This gear takes the drive from a hardened steel worm to a screw in a 24 V actuator. The worm has one right-hand start, module 1.5, a 20 mm pitch diameter and a 20° pressure angle; its axis crosses the gear's at 90° and 30 mm, and the ratio is 25:1. The gear is carried on a knurled steel core, 28.08 mm across and 10 mm long, with a rim 30 mm across over the last 1.5 mm. It turns at 120 rpm and 30% duty in grease, with 2.1 N m rated, 2.7 peak and 3.5 when a clutch slips, inside a 46 mm bore. The worm is threaded into mesh last, from the side. Quantity: 3,000 a year.

At 18.8 mm pitch radius, 2.1 N m is only 112 N on the teeth, and 186 N when the clutch slips. Acetal can take that, and it runs quietly on a steel worm.

Twenty-five teeth of module 1.5 give a 37.6 mm pitch diameter. A profile shift of 0.8 makes up the rest of the 30 mm centre distance, thickens the tooth roots and brings the outside to 43 mm. The teeth are straight helical at 4.3°, not throated: the blank is hobbed in one pass, and the wheel needs no exact position along its axis. The price is a small contact patch, so this is the part that wears.

The 27.7 mm bore presses on the core with 0.38 mm of interference. A 30.2 mm counterbore, 1.5 mm deep, stops on the core's rim and leaves nearly 3 mm of plastic under the teeth.

The press is this heavy because it must hold when warm. Acetal grows about 0.0001 per kelvin more than steel, or 0.0028 mm on 28 mm, so with a 28 mm bore the press of 0.08 mm would be gone 29 K above the temperature of assembly, near 50 °C, and the wheel could then slip on its core. At 27.7 mm the knurl has 0.38 mm to bite into, of which 0.24 is left at 70 °C. The blank is pressed on first and hobbed on its core, because the press swells it.

The part in FreeCAD (millimetres):

```python
"""Worm wheel."""

import math
import FreeCAD as App
import Part
from FreeCAD import Vector

RING_PLAY = 0.2
EDGE = 0.3
MODULE, TEETH, PRESSURE_ANGLE, SHIFT, BACKLASH = 1.5, 25, 20, 0.8, 0.15
WORM_PITCH_D, WHEEL_W = 20, 10
INSERT_D, INSERT_PRESS = 28.08, 0.38  # the core's knurl, and its bite; the teeth are drawn as hobbed on the core
INSERT_RIM_D = 30
INSERT_RIM_L = 1.5
LEAD_ANGLE = math.degrees(math.asin(MODULE / WORM_PITCH_D))
WHEEL_PITCH_D = TEETH * MODULE / math.cos(math.radians(LEAD_ANGLE))
WHEEL_D = WHEEL_PITCH_D + 2 * (1 + SHIFT) * MODULE
WHEEL_ROOT_D = WHEEL_D - 4.5 * MODULE


def tan(degrees):
    return math.tan(math.radians(degrees))


def polar(radius, degrees):
    a = math.radians(degrees)
    return Vector(radius * math.cos(a), radius * math.sin(a), 0)


def rod(d, z0, z1):
    return Part.makeCylinder(d / 2, z1 - z0, Vector(0, 0, z0))


def rims(shape, *places):
    """The circular edges at the given (diameter, z)."""
    circles = [e for e in shape.Edges if isinstance(e.Curve, Part.Circle)]
    return [e for e in circles if any(abs(e.Curve.Radius - d / 2) < 1e-3 and abs(e.Curve.Center.z - z) < 1e-3 for d, z in places)]


def spline(points):
    curve = Part.BSplineCurve()
    curve.interpolate(points)
    return curve.toShape()


def wheel_outline():
    """Involute teeth, one of them on +x."""
    pitch, pressure = WHEEL_PITCH_D / 2, math.atan(tan(PRESSURE_ANGLE) / math.cos(math.radians(LEAD_ANGLE)))
    base, step = pitch * math.cos(pressure), 360 / TEETH
    involute = lambda a: math.degrees(math.tan(a) - a)
    half = lambda r: step / 4 + math.degrees((SHIFT * MODULE * math.tan(pressure) - BACKLASH / 2) / pitch) + involute(pressure) - involute(math.acos(base / r))
    radii = [(WHEEL_ROOT_D + (WHEEL_D - WHEEL_ROOT_D) * k / 5) / 2 for k in range(6)]
    edges = []
    for k in range(TEETH):
        rise = [polar(r, k * step - half(r)) for r in radii]
        fall = [polar(r, k * step + half(r)) for r in radii[::-1]]
        edges += [
            spline(rise),
            Part.Arc(rise[-1], polar(WHEEL_D / 2, k * step), fall[0]).toShape(),
            spline(fall),
            Part.Arc(fall[-1], polar(radii[0], (k + 0.5) * step), polar(radii[0], (k + 1) * step - half(radii[0]))).toShape(),
        ]
    return Part.Wire(edges)


WHEEL_TWIST = math.degrees(WHEEL_W * tan(LEAD_ANGLE) / (WHEEL_PITCH_D / 2))

# a straight sweep, turned by a helix
spine = Part.Wire([Part.makeLine(Vector(0, 0, 0), Vector(0, 0, WHEEL_W))])
helix = Part.Wire(Part.makeHelix(360 / WHEEL_TWIST * WHEEL_W, WHEEL_W, 1).Edges)
sweep = Part.BRepOffsetAPI.MakePipeShell(spine)
sweep.setAuxiliarySpine(helix, True, 0)
sweep.add(wheel_outline())
sweep.build()
sweep.makeSolid()
wheel = sweep.shape()

wheel = wheel.cut(rod(INSERT_D - INSERT_PRESS, 0, WHEEL_W))
wheel = wheel.cut(rod(INSERT_RIM_D + RING_PLAY, WHEEL_W - INSERT_RIM_L, WHEEL_W))
wheel = wheel.makeChamfer(EDGE, rims(wheel, (INSERT_D - INSERT_PRESS, WHEEL_W - INSERT_RIM_L)))

result = wheel
Part.show(result)
```
